Please design the support for a removable tower lid. One goes inside the front sheet and an identical one inside the rear wall, so we need 240 a year.

The lid is 2 mm sheet of about 4 kg and lies flush with the tower's rim. It has 5.5 mm holes for M5 screws in a row at each end, at -180, 0 and 180 mm from the tower's centre line. Each row is 10 mm from the inner face of the wall that carries the support. The side walls are 466 mm apart inside, and the front corners have an inner radius of 10 mm. A chuck 435 mm across is lowered through the opening, so at least 450 mm of the 548 mm between front and rear must stay free. Someone may lean on the lid. The screws are undone at every overhaul and must not strip.

The screws are used again and again, so I want real thread depth, not a nut in thin sheet. A 20 x 20 mm square bar of S235 gives that with no folding: sawn to length, tapped in a jig and welded to the wall.

At 20 mm wide, the bar puts its middle 10 mm from the wall, exactly under the row of holes. Two bars leave 548 - 40 = 508 mm for the chuck to pass.

The length is 420 mm. This leaves 23 mm at each end, so the front bar stays clear of the corner bends and there is room for a weld.

Three M5 threads, 180 mm apart, are 11 mm deep. An M5 x 10 screw through the 2 mm lid engages 8 mm, and the drill does not break through, so chips do not fall into the tower.

The part in OpenSCAD (millimetres):

```openscad
// Roof bearer.

$fn = 96;

ROOF_BAR = 20;
ROOF_BAR_L = 420;
ROOF_PITCH = 180;
M5_PITCH = 0.8;
eps = 0.01;

// Size d to depth, then the drill's own size and its point.
module blind_hole(d, depth, drill, beyond) {
    low = depth + beyond;
    rotate_extrude()
        polygon([
            [0, eps],
            [0, -low - 0.3 * drill],
            [drill / 2, -low],
            [drill / 2, -depth],
            [d / 2, -depth],
            [d / 2, eps]
        ]);
}

module tapped_hole(m, pitch, depth) {
    blind_hole(m, depth, m - pitch, 2.5 * pitch);
}

difference() {
    translate([-ROOF_BAR_L / 2, -ROOF_BAR / 2, 0])
        cube([ROOF_BAR_L, ROOF_BAR, ROOF_BAR]);
    for (k = [-1, 0, 1])
        translate([k * ROOF_PITCH, 0, ROOF_BAR])
            tapped_hole(5, M5_PITCH, 11);
}
```
